Please design the foot under a thruster of an underwater vehicle. The thruster's body is a 115 mm cylinder that lies level, with its axis 210 mm above an 8 mm steel plate. Seen from above, the plate has four M8 threads, 15 mm either side of the axis and 11 mm ahead of and behind the foot's middle.

A separate strap closes over the cylinder from above. Its two M8 screws come down 69.5 mm either side of the axis, and a 2 mm gap must stay between strap and foot, half of it on each side of the axis. Along the cylinder 80 mm is free.

The propeller pushes with 400 N along the axis, either way, many times an hour. The joint at the plate must never open. Salt water; ten a year.

Thrust at the axis tips the foot with 400 × 0.21 = 84 N m across its thin direction. A rectangular sole stays shut if the screws' force times a sixth of its thickness exceeds that. At 44 mm thick this asks 84 / 0.0073 = 11.5 kN, and four M8 screws at 16 N m give about 40 kN.

The screws drop through the half-round seat in 15 mm bores and clamp 42.5 mm of metal. M8 × 50 then fills 7.5 mm of the plate's thread. With the bores taken off, the 70 × 44 mm column bends at only 67 N m / 18,200 mm³ = 3.7 MPa.

Above, it widens with a 30 mm radius to two ears, whose threads are 20 mm deep. The seat stops 1 mm below the axis, which leaves half of the strap's gap.

The profile is the same through the whole thickness, so it is milled from 6061 plate and then drilled from above. Bare, it would corrode in salt water against the steel plate, so it is anodised last. Its threads and screw seats are left bare: through them the zinc anodes on the vehicle's frame protect it where the coat gets scratched.

The model, in FreeCAD:

```python
"""Front stand."""

import math

import FreeCAD as App
import Part
from FreeCAD import Vector

PORT = Vector(0, 1, 0)
UP = Vector(0, 0, 1)
BOTH = (-1, 1)  # either side of the cylinder's axis
PITCH = {3: 0.5, 4: 0.7, 5: 0.8, 6: 1, 8: 1.25, 10: 1.5, 12: 1.75}  # ISO coarse threads
CLEAR = {3: 3.4, 4: 4.5, 5: 5.5, 6: 6.6, 8: 9, 10: 11, 12: 13, 20: 22}  # clearance holes
SEAT = {5: 9.5, 6: 11.5, 8: 15, 12: 20}  # counterbores for socket heads
SLOT_OFF = 15
POD_D = 115
POD_SADDLE = dict(bore=POD_D, height=125, base=70, thick=40, screw=SLOT_OFF, rows=(0,), d=6, grip=42)
POD_STAND = dict(POD_SADDLE, height=217, thick=44, rows=(-11, 11), d=8, grip=42.5)  # full thrust asks 12 kN of the four screws to keep its foot shut; at 16 N m they give 40
FRONT_STAND = dict(POD_STAND, height=210)  # from the plate up to the cylinder's axis
EAR_W = 24
EAR_SCREW = 12
CLAMP_GAP = 2


def outline(*points):
    """A face through (x, y) corners; a third number rounds that corner."""
    corners = [Vector(p[0], p[1], 0) for p in points]
    runs = []
    for i, p in enumerate(points):
        corner = corners[i]
        if len(p) == 3:
            u = (corners[i - 1] - corner).normalize()
            v = (corners[(i + 1) % len(corners)] - corner).normalize()
            half = u.getAngle(v) / 2
            reach = p[2] / math.tan(half)
            middle = corner + (u + v).normalize() * (p[2] / math.sin(half) - p[2])
            runs.append((corner + u * reach, middle, corner + v * reach))
        else:
            runs.append((corner,))
    edges = []
    for i, run in enumerate(runs):
        edges.append(Part.LineSegment(runs[i - 1][-1], run[0]).toShape())
        if len(run) == 3:
            edges.append(Part.Arc(*run).toShape())
    return Part.Face(Part.Wire(edges))


def symmetric(*points):
    """The right half of an outline, and its mirror image."""
    return outline(*points, *[(-p[0], *p[1:]) for p in reversed(points) if p[0]])


def holes(part, spots, d, depth, way=UP):
    """Holes that open toward way."""
    return part.cut([Part.makeCylinder(d / 2, depth, p, -way) for p in spots])


def tapped(part, spots, d, depth, way=UP):
    """Blind threads, drilled three pitches deeper."""
    part = holes(part, spots, d, depth, way)
    return holes(part, spots, d - PITCH[d], depth + 3 * PITCH[d], way)


def counterbored(part, spots, d, depth, sink, way=UP):
    part = holes(part, spots, CLEAR[d], depth, way)
    return holes(part, spots, SEAT[d], sink, way)


def saddle(bore, height, base, thick, screw, rows, d, grip):
    """The lower half of a clamp about z, standing on y = -height; its screws go down through its seat."""
    r, top = bore / 2, -CLAMP_GAP / 2
    ear = r + EAR_W
    profile = symmetric((base / 2, -height), (base / 2, -r - 34, 30), (ear, -34, 12), (ear, top))
    part = profile.translated(Vector(0, 0, -thick / 2)).extrude(UP * thick)
    part = holes(part, [Vector(0, 0, thick / 2)], bore, thick)
    part = tapped(part, [Vector(i * (r + EAR_SCREW), top, 0) for i in BOTH], 8, 20, PORT)
    saddle_screws = [Vector(i * screw, 0, row) for i in BOTH for row in rows]
    return counterbored(part, saddle_screws, d, height, height - grip, PORT)


result = saddle(**FRONT_STAND)
Part.show(result)
```
